Inside the evaporator's door, the edge of the window needs a lining between the glass and the back of the door. It keeps vapour out of the hollow door and passes on the push that clamps the glass. We make 200 a year.

Depths are from the door's front face. The front sheet is 1.2 mm thick. Behind it come a foam frame, 4 mm glass, a second foam frame and a 1.2 mm flat ring. Each foam is 3 mm free and should end at 2 mm. The lining stands on the ring. Its other end meets a flat plate, which six screws pull against the door's back at 17 mm.

Ring and plate both have an opening of 158.6 x 234.6 mm with 27.8 mm corners, centred on the window. The lining is joined to both and should be flush with these openings. It faces the chamber, so it is wiped with ethanol.

The depth of this lining sets how hard the glass is held. Sheet, two squeezed foams, glass and ring add up to 1.2 + 2 + 4 + 2 + 1.2 = 10.4 mm, and the door's back is at 17 mm. So the lining is 6.6 mm deep. When the plate is pulled flat against the door, both foams end at 2 mm without anyone judging the screws. An error in depth is shared by the two foams.

It is a laser-cut strip of 1.2 mm 304, about 742 mm long, rolled at four corners. Cutting it from a deep pressing would need a tool that 200 a year can't carry. The outside is 161 x 237 mm with 29 mm corners, which puts the inside flush with both openings.

The ends meet in the middle of the top side, with a 0.6 mm gap that is welded shut. That stretch is straight, so the ends line up. The lining is polished after welding.

The model, in CadQuery:

```python
"""Reveal."""

import cadquery as cq

T = 1.2
TOP = 570
DOOR_T = 17
WINDOW_Z = 226
PANE_T = 4
TAPE_FIT = 2
RING_Y = T + 2 * TAPE_FIT + PANE_T
REVEAL = (161, 237, 29)


def rounded(y, size, depth, grow=0):
    """A rectangle (width, height, corner radius), grown all round, extruded to the back of its plane."""
    return (
        cq.Workplane("XZ", origin=(0, y, WINDOW_Z))
        .rect(size[0] + 2 * grow, size[1] + 2 * grow)
        .extrude(-depth)
        .edges("|Y")
        .fillet(size[2] + grow)
    )


y = RING_Y + T
seam = cq.Workplane("XY", origin=(-0.3, y, WINDOW_Z)).box(
    0.6, DOOR_T - y, TOP - WINDOW_Z, centered=False
)
reveal = (
    rounded(y, REVEAL, DOOR_T - y)
    .cut(rounded(y, REVEAL, DOOR_T - y, -T))
    .cut(seam)  # welded seam
)

result = reveal
```
